Patients hold on to this while they step in and while they walk, so assume a frightened grip: 500 N in any direction, anywhere along it.

It stands on the front of a column and is welded to two solid 25 mm steel stubs in one vertical plane. Measure from the column's face and the floor. The upper stub is level, at height 1,165, and ends 22 from the face. The lower one starts at height 711, rises at 40 degrees away from the column, and ends 35 from the face along its own axis.

A foam sleeve with a 25 bore is slid on over the part for the hands. A whole hand with a sleeve cuff must pass behind it. Nothing may stand out more than 200 from the column. Two per machine, 60 a year.

The stubs set the diameter, so I bend the handle from one length of 25 x 2 tube in S235, which welds straight on to them.

From the upper stub it runs level to 160 from the column, turns down, and at height 845 turns back along the lower stub's axis. Both bends have a centre-line radius of 45, so one bending tool does both and the foam sleeve can slide round the lower one. Behind the tube 147 stay free, which is enough for a hand and cuff.

The worst pull is sideways at the lower bend. If the lower end takes it alone, the moment at the weld is 500 x 174 = 87 N m. The tube's section modulus is 770 mm³, so that gives 113 MPa, under half the 235 MPa yield.

The part in FreeCAD (millimetres):

```python
"""Grab handle."""

import math
import FreeCAD as App
import Part
from FreeCAD import Vector

HANDLE_D = 25
HANDLE_WALL = 2
HANDLE_OUT = 160
HANDLE_TOP = 1165
HANDLE_KNEE = 845
HANDLE_SLANT = 40
HANDLE_R = 45
HANDLE_LOW = HANDLE_KNEE - HANDLE_OUT * math.tan(math.radians(HANDLE_SLANT))
HANDLE_PLUG_L = 22
HANDLE_FOOT_L = 35


def sin(angle):
    return math.sin(math.radians(angle))


def cos(angle):
    return math.cos(math.radians(angle))


def handle_path(short):
    """The grab handle's centre line in (y, z); it ends that far short of the column's face, along its own axis."""
    return [(-HANDLE_PLUG_L, HANDLE_TOP), (-HANDLE_OUT, HANDLE_TOP), (-HANDLE_OUT, HANDLE_KNEE), (-short * cos(HANDLE_SLANT), HANDLE_LOW + short * sin(HANDLE_SLANT))]


def fillet_polyline(points, radius):
    """A wire through the points, with its inner corners rounded."""
    edges = []
    start = points[0]
    for before, corner, after in zip(points, points[1:], points[2:]):
        u = (before - corner).normalize()
        v = (after - corner).normalize()
        half = u.getAngle(v) / 2
        setback = radius / math.tan(half)
        arc_start = corner + u * setback
        arc_end = corner + v * setback
        arc_mid = corner + (u + v).normalize() * (radius / math.sin(half) - radius)
        edges.append(Part.LineSegment(start, arc_start).toShape())
        edges.append(Part.Arc(arc_start, arc_mid, arc_end).toShape())
        start = arc_end
    edges.append(Part.LineSegment(start, points[-1]).toShape())
    return Part.Wire(edges)


points = [Vector(0, y, z) for y, z in handle_path(HANDLE_FOOT_L)]
radius = HANDLE_R
d = HANDLE_D
bore = HANDLE_D - 2 * HANDLE_WALL

path = fillet_polyline(points, radius)
start = points[0]
direction = points[1] - start


def sweep_circle(r):
    profile = Part.Wire([Part.Circle(start, direction, r).toShape()])
    return path.makePipeShell([profile], True, False)


tube = sweep_circle(d / 2).cut(sweep_circle(bore / 2))

result = tube
Part.show(result)
```
